This plate closes the gearbox at the front of a robot's forearm and carries its shafts. Datum: rear face z=0, forearm axis x=y=0.

- Behind it: gear case, Ø241.6. In front, at z=40: reducer, Ø240, with a Ø140 spigot 3 mm long.
- Two pinion shafts at x=±84, each in a 20×42×12 bearing that enters from behind.
- The shaft at x=+84 carries a pinion, Ø46 over its teeth, from z=20 to 36. It drives a Ø130 wheel on the axis, z=22.5 to 36.
- On the axis: a 30×47×9 bearing with a 0.5 mm shim behind it, front face at z=16. A Ø38 hub reaches in from behind to z=7.
- On a Ø222 circle: M10 bolts through at 20° to 160° and 200° to 340°, every 20°; M8 screws through at 50°, 130°, 230°, 310°; Ø8 dowels from behind at 90°, 250°.
- Oil inside; 4.9 kN m twist when braked.
- 3,000 a year.

Everything here is bored from one face or the other, so the plate is cast in sand without a core. A356, heat treated to T6, keeps the mass low this far out on the arm. It is turned at both ends, then bored and drilled on the mill.

From the front, a 140 mm bore down to z=16 takes the reducer's spigot and gives the 130 mm wheel 5 mm of room all round. Its floor is the web that holds the centre bearing, in a seat 9.5 mm deep for bearing and shim. The 42 mm hole behind clears the hub by 2 mm.

The pinion has a 52 mm pocket that opens into the main bore, where the teeth mesh. Its far side comes to about 10 mm from the outside, which is why no bolt stands there.

The sixteen M10, at 40 kN each and a friction of 0.15, hold 10.7 kN m, twice the braking torque. The outside tapers slightly from one neighbour's diameter to the other's.

The model, in FreeCAD:

```python
"""Bearing plate. Here z counts from the middle of the wrist: the rear face, z=0 in the brief, lies at z = -350, and the front at z = -310."""

import math
import FreeCAD as App
import Part
from FreeCAD import Vector

LEAD_IN = 0.5
HOUSED = 0.02  # off a bore that grips a bearing's outer ring (N7)
SHIM = 0.5  # nominal; each is chosen at assembly
CLEARANCE = {3: 3.4, 4: 4.5, 5: 5.5, 6: 6.6, 8: 9, 10: 11, 12: 13.5, 16: 17.5, 20: 22, 24: 26}
DRILL_POINT = 140


def ring(radius, count, start=0.0):
    """Places evenly spaced on a circle."""
    return [polar(radius, start + 360 * k / count) for k in range(count)]


def polar(radius, angle):
    return radius * math.cos(math.radians(angle)), radius * math.sin(math.radians(angle))


def grid(us, vs):
    return [(u, v) for u in us for v in vs]


def stepped(start, *steps, bore=False):
    """The outline of a shaft or bore from (diameter, end) steps, with a lead-in on every outer corner. A small step is all lead-in."""
    way, points = (-1 if bore else 1), []
    for k, (d, end) in enumerate(steps):
        rises = [way * (d - steps[n][0]) / 2 if 0 <= n < len(steps) else LEAD_IN for n in (k - 1, k + 1)]
        before, after = (LEAD_IN if rise > 2 * LEAD_IN else max(rise, 0) for rise in rises)
        points += [(d / 2 - way * before, start), (d / 2, start + before), (d / 2, end - after), (d / 2 - way * after, end)]
        start = end
    return list(dict.fromkeys((round(r, 3), round(z, 3)) for r, z in points))


B6004_OUTSIDE, B6004_WIDTH = 42, 12
B6906_OUTSIDE, B6906_WIDTH = 47, 9
A4_MODULE, A4_PINION_TEETH, A4_WHEEL_TEETH = 2, 21, 63
SHAFT_OFFSET = A4_MODULE * (A4_PINION_TEETH + A4_WHEEL_TEETH) / 2
WRIST_CIRCLE = 111
WRIST_BOLTS = [polar(WRIST_CIRCLE, a + b) for a, b in grid((0, 180), range(-70, 71, 20))]
CASE_FRONT = -350
PLATE_FRONT = -310
PLATE_FLOOR = -334
WRIST_DIAMETER = 240
A4_SPIGOT = 140
PINIONS = ring(SHAFT_OFFSET, 2)
CASE_BOLTS = [(z, y) for y, z in WRIST_BOLTS]
DOWEL_ANGLES = (90, 250)
CASE_DOWELS = [polar(WRIST_CIRCLE, angle) for angle in DOWEL_ANGLES]
CASE_SCREWS = [polar(WRIST_CIRCLE, angle) for angle in (50, 130, 230, 310)]  # hold the wrist's gearbox together while it is off the forearm
WRIST_TAPER = 0.02


def wrist_skin(*levels):
    return [(WRIST_DIAMETER / 2 + WRIST_TAPER * (PLATE_FRONT - z), z) for z in levels]


def turn(points, at=(0, 0)):
    """Revolves a closed outline of (radius, level) points about an upright axis."""
    corners = [Vector(r, 0, z) for r, z in points]
    half = Part.Face(Part.makePolygon(corners + corners[:1]))
    return half.revolve(Vector(0, 0, 0), Vector(0, 0, 1), 360).translated(Vector(at[0], at[1], 0))


def drum(diameter, start, end, at=(0, 0)):
    return Part.makeCylinder(diameter / 2, end - start, Vector(at[0], at[1], start))


bore = stepped(
    CASE_FRONT,
    (42, PLATE_FLOOR - B6906_WIDTH - SHIM),
    (B6906_OUTSIDE - HOUSED, PLATE_FLOOR),
    (A4_SPIGOT, PLATE_FRONT),
    bore=True,
)
plate = turn(bore + wrist_skin(PLATE_FRONT, CASE_FRONT))

tools = []

# bearing seats and shaft ways
seat = B6004_OUTSIDE / 2
seat_floor = CASE_FRONT + B6004_WIDTH
for at in PINIONS:
    tools.append(turn([
        (0, PLATE_FLOOR + 1),
        (36 / 2, PLATE_FLOOR + 1),
        (36 / 2, seat_floor),
        (seat, seat_floor),
        (seat, CASE_FRONT + LEAD_IN),
        (seat + LEAD_IN, CASE_FRONT),
        (0, CASE_FRONT),
    ], at))

# dowels, drilled 0.2 under size and 1 deeper than they are reamed
dowel, drill = 8, 8 - 0.2
dowel_floor = CASE_FRONT + 13
point = drill / 2 / math.tan(math.radians(DRILL_POINT / 2))
for at in CASE_DOWELS:
    tools.append(turn([
        (0, dowel_floor + 1 + point),
        (drill / 2, dowel_floor + 1),
        (drill / 2, dowel_floor),
        (dowel / 2, dowel_floor),
        (dowel / 2, CASE_FRONT),
        (0, CASE_FRONT),
    ], at))

# pinion room
tools.append(drum(52, PLATE_FLOOR, PLATE_FRONT, PINIONS[0]))

# bolts
tools += [drum(CLEARANCE[10], CASE_FRONT - 0.5, PLATE_FRONT, at) for at in CASE_BOLTS]

# screws
tools += [drum(CLEARANCE[8], CASE_FRONT - 0.5, PLATE_FRONT, at) for at in CASE_SCREWS]

for tool in tools:
    plate = plate.cut(tool)

result = plate.removeSplitter()
Part.show(result)
```
